Between an underwater vehicle and its 24 mm umbilical sits a rigid neck that holds the cable's plug in its socket and takes the cable's pull. All lengths run aft from the mounting face. That face has a 60 mm centring recess, 3 deep, and four M10 threads 17 deep on a 102 mm circle. The socket stands 30 mm proud and is 42 mm across its corners. The plug's body is 44 mm in diameter and ends at 80 mm. At 245 mm a sleeve of 54 mm outside diameter begins; its bore is 45 mm and 71 deep, with a 2.2 mm chamfer at the mouth, and an M6 set screw presses inward 56 mm from its end. The umbilical can pull sideways with 2 kN at 490 mm. The neck comes off on deck whenever the vehicle is stowed, in salt water and spray; four are made a year.

The side pull decides the sections. At the spigot for the sleeve, 2 kN × 245 mm = 490 N m gives 61 MPa in a 44.9 mm spigot with a 25 mm bore, far below the yield of 6061-T6. Turned bar gives every fit on one axis.

From the face, a 44 mm bore clears the socket and houses the plug. At 80 mm it steps down to 25 mm, which passes the cable but not the plug, so the step keeps the plug home and takes the cable's pull.

The foot is a rounded bulb, 130 mm across and 36 mm high, with a short pilot for the recess. Its four screws are countersunk and lie below the surface, where ropes can't catch them; the 76 mm collar behind leaves their heads free. The body then tapers from 64 to 54 mm, flush with the sleeve. A 7 mm groove in the spigot takes the set screw's point, so the sleeve can't pull off.

The part in CadQuery (millimetres):

```python
"""Umbilical neck. Its step holds the plug in the socket and takes the umbilical's pull."""

import math
import cadquery as cq

CLEAR = {3: 3.4, 4: 4.5, 5: 5.5, 6: 6.6, 8: 9, 10: 11, 12: 13.5, 16: 17.5}  # ISO 273 medium
NECK_PILOT_D = 60
NECK_PILOT = 3
NECK_D = 130
NECK_BULB = 36
NECK_COLLAR_D = 76
NECK_COLLAR = 62
NECK_BOLTS_R = 51
NECK_GRIP = 26
NECK_L = 245
SLEEVE_D = 54
NECK_SINK_D = 22.5  # the neck is too tall for the mill, so its screws are countersunk on the drill press
TENON_D = 45
TENON_L = 70
TENON_GROOVE = (41, 7)
SET_SCREW_IN = 56
UMBILICAL_WAY = 25
PENETRATOR_D = 44
PENETRATOR_END = 80


pilot, collar, bore = NECK_PILOT_D / 2 - 0.05, NECK_COLLAR_D / 2, PENETRATOR_D / 2
foot, tip = 0.5 - NECK_PILOT, NECK_L + TENON_L

# a spigot for the sleeve; a set screw stands in its groove
radius, (floor, width) = TENON_D / 2 - 0.04, TENON_GROOVE
groove = NECK_L + SET_SCREW_IN - width / 2

# the taper's upper end is broken by 0.5 along the slope
run, rise = 32 - SLEEVE_D / 2, NECK_L - NECK_COLLAR - 4
slope = math.hypot(run, rise)

# The (radius, z) section of the turned piece
corners = [
    (bore, foot + 1),
    (bore + 1, foot),
    (pilot - 0.5, foot),
    (pilot, foot + 0.5),
    (pilot, 0),
    (NECK_D / 2 - 0.5, 0),
    (NECK_D / 2, 0.5),
    (NECK_D / 2, NECK_BULB),
    (collar, NECK_BULB),
    (collar, NECK_COLLAR),
    (32, NECK_COLLAR + 4),
    (SLEEVE_D / 2 + 0.5 * run / slope, NECK_L - 0.5 * rise / slope),
    (SLEEVE_D / 2 - 0.5, NECK_L),
    (radius, NECK_L),
    (radius, groove),
    (floor / 2, groove),
    (floor / 2, groove + width),
    (radius, groove + width),
    (radius, tip - 1),
    (radius - 1, tip),
    (UMBILICAL_WAY / 2, tip),
    (UMBILICAL_WAY / 2, PENETRATOR_END),
    (bore, PENETRATOR_END),
]
half_section = cq.Sketch().polygon(corners + corners[:1])
for u, v, r in [
    (NECK_D / 2, NECK_BULB, 16),
    (collar, NECK_BULB, 1),
    (collar, NECK_COLLAR, 3),
    (32, NECK_COLLAR + 4, 3),
    (radius, NECK_L, 2),
]:
    half_section = (
        half_section.reset().vertices(cq.selectors.NearestToPointSelector((u, v, 0))).fillet(r)
    )
half_section.reset()

neck = cq.Workplane("XZ").placeSketch(half_section).revolve(360, (0, 0, 0), (0, 1, 0))

# countersunk screws, with room for their heads up through the bulb
grip = cq.Workplane("XY", origin=(0, 0, NECK_GRIP))
neck = (
    neck.copyWorkplane(grip)
    .polarArray(NECK_BOLTS_R, 45, 360, 4)
    .cskHole(CLEAR[10], NECK_SINK_D, 90)
)
heads = (
    grip.polarArray(NECK_BOLTS_R, 45, 360, 4)
    .circle(NECK_SINK_D / 2)
    .extrude(NECK_BULB - NECK_GRIP)
)

result = neck.cut(heads)
```
